- Dry housing of an underwater lamp for 500 m (50 bar).
- Datum: the shoulder on which a screwed front ring stops; forward is positive. The ring is 76 mm outside there, with an M70 × 1.5 internal thread 14 mm long.
- Glass: 63 × 17 mm, rear face at +14.5. It rests on a gasket of 46 × 56 × 0.5 mm, with an O-ring of 57 × 2 mm round that.
- LED module: 42 mm across, 4.5 mm high, two M3 screws 32 mm apart. Its 30 W must reach the water.
- Cable connector: 7/16-20 UNF, 12 mm long, on the axis at the rear.
- Bracket: a flat sheet 22 mm from the axis, with two M5 screws at −35 and −48.
- Yearly number: 40.

Heat and pressure both favour thick aluminium, so the body is turned from 6061 bar and anodised. Behind the LED seat, which is level with the shoulder, 39 mm of metal is left solid but for screw holes and a 9.9 mm hole for the leads. It carries the 30 W out to the neck.

At 50 bar the glass presses inward with about 14 kN. It rests through the gasket on a raised land of 46 to 56 mm, which bears 17 N/mm². The land stands 1 mm above the face outside it. That leaves 1.5 mm for the 2 mm O-ring, a squeeze of a quarter, whatever the ring's tightness.

The neck is 48 mm and has two flats 44 mm apart. One lies on the bracket and has the M5 threads, 11 mm deep, which end short of the connector's bore. A spanner fits across the pair.

The part in FreeCAD (millimetres):

```python
"""Lamp body. The glass lies on a gasket, on a land inside its O-ring.

z runs forward from the rear face; the brief's datum, the shoulder, lies at z = 54.
"""

import math

import FreeCAD as App
import Part
from FreeCAD import Vector

UNF_7_16 = (11.11, 1.27)
LAMP_D = 80
LAMP_NECK = 48
LAMP_SCREWS = (6, 19)
LAMP_TAP = 11
NECK_FLATS, NECK_FLAT_L = 44, 27
LAMP_THREAD = 70
BEZEL_Z = 54
LED_Z = 54
LED_PITCH = 32
GLASS_Z = 68.5
WINDOW_D = 46
LAND_D = 56
GASKET_T = 0.5
LAMP_FACE = GLASS_Z - 1.5


def outline(points):
    """A polygon in the XZ plane; a third number rounds that corner."""
    corners = [Vector(p[0], 0, p[1]) for p in points]
    edges = []
    ends = []  # where each corner begins and ends
    for i, p in enumerate(points):
        corner = corners[i]
        if len(p) > 2:
            a = (corners[i - 1] - corner).normalize()
            b = (corners[(i + 1) % len(corners)] - corner).normalize()
            half = a.getAngle(b) / 2
            start = corner + a * (p[2] / math.tan(half))
            end = corner + b * (p[2] / math.tan(half))
            middle = corner + (a + b).normalize() * (p[2] / math.sin(half) - p[2])
            ends.append((start, end, middle))
        else:
            ends.append((corner, corner, None))
    for i, (start, end, middle) in enumerate(ends):
        if middle is not None:
            edges.append(Part.Arc(start, middle, end).toShape())
        edges.append(Part.LineSegment(end, ends[(i + 1) % len(ends)][0]).toShape())
    return Part.Face(Part.Wire(edges))


def section(points):
    """Half section of a round piece, as (diameter, z) or (diameter, z, corner radius)."""
    return outline([(p[0] / 2, *p[1:]) for p in points])


def groove(top, floor, z, width):
    """Four points of a section that step into a groove and out again."""
    return [(top, z), (floor, z), (floor, z + width), (top, z + width)]


d, land = LAMP_D - 4, GLASS_Z - GASKET_T
body = section([
    (UNF_7_16[0], 0), (LAMP_NECK - 2, 0), (LAMP_NECK, 1), (LAMP_NECK, 26, 4), (d, 42, 8), *groove(d, d - 4, 48, 2), (d, BEZEL_Z - 0.8), (d - 1.6, BEZEL_Z),
    (LAMP_THREAD - 2.4, BEZEL_Z), (LAMP_THREAD - 2.4, BEZEL_Z + 3), (LAMP_THREAD, BEZEL_Z + 3), (LAMP_THREAD, LAMP_FACE - 1.2), (LAMP_THREAD - 2.4, LAMP_FACE),
    (LAND_D, LAMP_FACE), (LAND_D, land), (WINDOW_D, land), (43, LED_Z), (9.9, LED_Z), (9.9, 15), (UNF_7_16[0], 15),
]).revolve(Vector(0, 0, 0), Vector(0, 0, 1), 360)

for x in (-NECK_FLATS / 2 - 10, NECK_FLATS / 2):
    body = body.cut(Part.makeBox(10, LAMP_NECK, NECK_FLAT_L, Vector(x, -LAMP_NECK / 2, 0)))
for z in LAMP_SCREWS:
    body = body.cut(Part.makeCylinder(2.5, LAMP_TAP, Vector(NECK_FLATS / 2, 0, z), Vector(-1, 0, 0)))  # M5
for y in (-LED_PITCH / 2, LED_PITCH / 2):
    body = body.cut(Part.makeCylinder(1.5, 8, Vector(0, y, LED_Z), Vector(0, 0, -1)))  # M3

result = body
Part.show(result)
```
